A flat-packed stove cart needs corner posts that join its worktop, side panels and base and stand on casters. This one serves the front left and rear right corners: 8,000 a year.

Datum: the corner where the worktop's two outer faces meet, at its top.

- M6 screws with 13.6 mm flanged heads go into fixed threads in the neighbours. On the front or rear face they lie 22.5 mm from the corner, 25, 402.5 and 773 mm down.
- On the side face: 11.5 and 31.5 mm from the corner, 25 mm down; 22.5 mm from it, 402.5, 761 and 785 mm down.
- Shelf screws, M5, at the front left only: side face, 26.5 mm from the corner, 220 and 525 mm down. At the rear right these holes stay spare.
- Further spare openings for M6, at both corners: a hole in the side face, 26.5 mm from the corner, 105 mm down; a slot 10 mm wide in the front or rear face, 22.5 mm from the corner, 220 mm down.
- A 4 mm caster plate is welded in, its underside 805 mm down, its stem 22.5 mm from both faces. The caster swivels, and its wheel's axle stands 24 mm off the stem.
- The back panel starts 44.5 mm from the corner.
- Load: 420 N downward. Outdoors; hands and legs brush past.

An angle lying outside the panels covers their corners and lets every screw go in from outside. I fold it from 1.5 mm DC01 steel, 805 mm long with 45 mm legs. That width takes the two flanged heads side by side at the worktop and still stops 1 mm short of the back panel.

Strength is no issue: 420 N on about 100 mm2, at the weakest row of holes, is 4 MPa. Below the base the caster also bends the post, because its stem stands 17 mm from the angle's centroid, and the wheel another 24 mm when it swivels inward on the diagonal: 420 N x 41 mm on a section modulus of about 690 mm3 adds 25 MPa at the free edges. The 29 MPa in all is about a fifth of the 140 MPa at which the softest DC01 yields. The gauge gives the weld to the 4 mm caster plate something to fuse to.

The holes are 6.6 mm for M6, which leaves play for a buyer's assembly. The free corners are rounded to 8 mm because they sit at hand and shin height. The two legs have different hole patterns, so the post is handed. At 8,000 a year a die that blanks and pierces in one stroke pays. Folding, welding and powder coating follow, in that order, so that the coat covers the weld.

The model, in FreeCAD:

```python
"""Left post.

Origin: the post's outer corner at its lower end, z up. The brief's datum, the worktop's corner, lies at (1.5, 1.5, 805),
so distances from the corner are 1.5 more here than in the brief.
"""

import FreeCAD as App
import Part
from FreeCAD import Vector

TOP, FOOT = 905, 100  # heights of the worktop and of the posts' lower ends
POST, POST_T, POST_ROUND = 45, 1.5, 8
BEND_R = 1.5
RAIL = 48
FLOOR = 156
SCREW_IN, SCREW_PAIR, TOP_SCREW_Z, RAIL_PAIR = 24, (13, 33), TOP - 25, 12
RAIL_Z, MID_Z = FLOOR - RAIL / 2, (TOP + FOOT) / 2
SPARE_IN, SPARE_Z = 28, (TOP - 105, TOP - 220, TOP - 525)  # on the left the lower two carry the shelves
M6_CLEAR = 6.6
SIDES = (-1, 1)

# heights on the front leg, (distance from the corner, height) on the side leg
FRONT_HOLES = [TOP_SCREW_Z, MID_Z, RAIL_Z]
SIDE_HOLES = [
    *[(y, TOP_SCREW_Z) for y in SCREW_PAIR],
    (SCREW_IN, MID_Z),
    *[(SCREW_IN, RAIL_Z + s * RAIL_PAIR) for s in SIDES],
    *[(SPARE_IN, z) for z in SPARE_Z],
]

long = TOP - FOOT


def fillet_at(shape, radius, middles):
    """Fillet the edges whose midpoints are given."""
    edges = [e for e in shape.Edges if any((e.CenterOfMass - m).Length < 0.001 for m in middles)]
    return shape.makeFillet(radius, edges)


# folded angle with rounded free corners
outline = [(0, 0), (POST, 0), (POST, POST_T), (POST_T, POST_T), (POST_T, POST), (0, POST), (0, 0)]
post = Part.Face(Part.makePolygon([Vector(x, y, 0) for x, y in outline])).extrude(Vector(0, 0, long))
post = fillet_at(post, BEND_R, [Vector(POST_T, POST_T, long / 2)])
post = fillet_at(post, BEND_R + POST_T, [Vector(0, 0, long / 2)])
post = fillet_at(
    post,
    POST_ROUND,
    [Vector(x, y, z) for x, y in ((POST, POST_T / 2), (POST_T / 2, POST)) for z in (0, long)],
)

front_holes = [
    Part.makeCylinder(M6_CLEAR / 2, POST_T, Vector(SCREW_IN, 0, z - FOOT), Vector(0, 1, 0))
    for z in FRONT_HOLES
]
side_holes = [
    Part.makeCylinder(M6_CLEAR / 2, POST_T, Vector(0, y, z - FOOT), Vector(1, 0, 0))
    for y, z in SIDE_HOLES
]

slot_r = M6_CLEAR / 2
slot_x = 10 / 2 - slot_r
slot_mid = Vector(SCREW_IN, 0, SPARE_Z[1] - FOOT)
a = slot_mid + Vector(-slot_x, 0, -slot_r)
b = slot_mid + Vector(slot_x, 0, -slot_r)
c = slot_mid + Vector(slot_x, 0, slot_r)
d = slot_mid + Vector(-slot_x, 0, slot_r)
slot_wire = Part.Wire([
    Part.LineSegment(a, b).toShape(),
    Part.Arc(b, slot_mid + Vector(slot_x + slot_r, 0, 0), c).toShape(),
    Part.LineSegment(c, d).toShape(),
    Part.Arc(d, slot_mid - Vector(slot_x + slot_r, 0, 0), a).toShape(),
])
slot = Part.Face(slot_wire).extrude(Vector(0, POST_T, 0))

result = post.cut([*front_holes, *side_holes, slot])
Part.show(result)
```
